An encoder stands over a horizontal profile beside a conveyor, in line with a pulley shaft, and this part holds its mounting plate upright. The profile's top face is the datum: it has two slots 10, 40 mm apart, that run parallel to the shaft. The encoder's axis lies 71 mm above it, midway between the slots. Its plate, 34 mm wide and 3 mm thick, hangs down and has two upright slots for M4 screws, 14 mm apart and centred 26 mm above the profile. The encoder's body is on this part's side of the plate and leaves 49 mm of height below it. A careless hand may push the encoder with 120 N along its axis. Plan for 150 a year in clean-room air with some graphite dust.

A vertical plate on a horizontal face calls for an angle, and one bend in 4 mm mild steel gives it. The blank is laser-cut, the holes are drilled and tapped after bending, and the threads are masked for the powder coat.

It is 70 mm wide, so both slots' screws sit 15 mm from its edges. The flat leg is 28 mm long, with two Ø5.5 holes 19 mm from the upright face. An M5 washer there stays 5 mm clear of the bend. The profile's slots let the whole stand slide along the shaft to bring its coupling home.

The upright leg is 38 mm high, 11 below the encoder's body. Its two M4 threads are cut in the sheet itself, so no nuts have to be held behind it.

With 120 N at 71 mm, the flat leg bends at its holes: 8,520 / (59 x 4² / 6) = 54 MPa, against a yield of 235.

The model, in CadQuery:

```python
"""Encoder foot."""

import cadquery as cq

PROFILE = 40
PLATE_R = 2
FOOT_L, FOOT_W, FOOT_H, FOOT_T, FOOT_BEND, FOOT_HOLE, STEM_HOLE_Z = 28, 70, 38, 4, 5, 19, 26
STEM_HOLES = 14
CLEAR = {3: 3.4, 4: 4.5, 5: 5.5, 6: 6.6, 8: 9}


def angle_section(length, height, thickness, radius):
    """Sheet bent to an L: the upright leg's outer face is x = 0, the flat leg points to -x."""
    outer = radius + thickness
    return (
        cq.Workplane("XZ")
        .moveTo(0, height)
        .lineTo(-thickness, height)
        .lineTo(-thickness, outer)
        .tangentArcPoint((-radius, -radius))
        .lineTo(-length, thickness)
        .lineTo(-length, 0)
        .lineTo(-outer, 0)
        .tangentArcPoint((outer, outer))
        .close()
    )


foot_holes = (
    cq.Workplane("XY")
    .center(-FOOT_HOLE, 0)
    .rarray(1, PROFILE, 1, 2)
    .circle(CLEAR[5] / 2)
    .extrude(FOOT_T)
)
stem_holes = (
    cq.Workplane("YZ")
    .center(0, STEM_HOLE_Z)
    .rarray(STEM_HOLES, 1, 2, 1)
    .circle(4 / 2)
    .extrude(-FOOT_T)
)

result = (
    angle_section(FOOT_L, FOOT_H, FOOT_T, FOOT_BEND)
    .extrude(FOOT_W / 2, both=True)
    .edges("(|Z and <X) or (|X and >Z)")
    .fillet(PLATE_R)
    .cut(foot_holes)
    .cut(stem_holes)
)
```
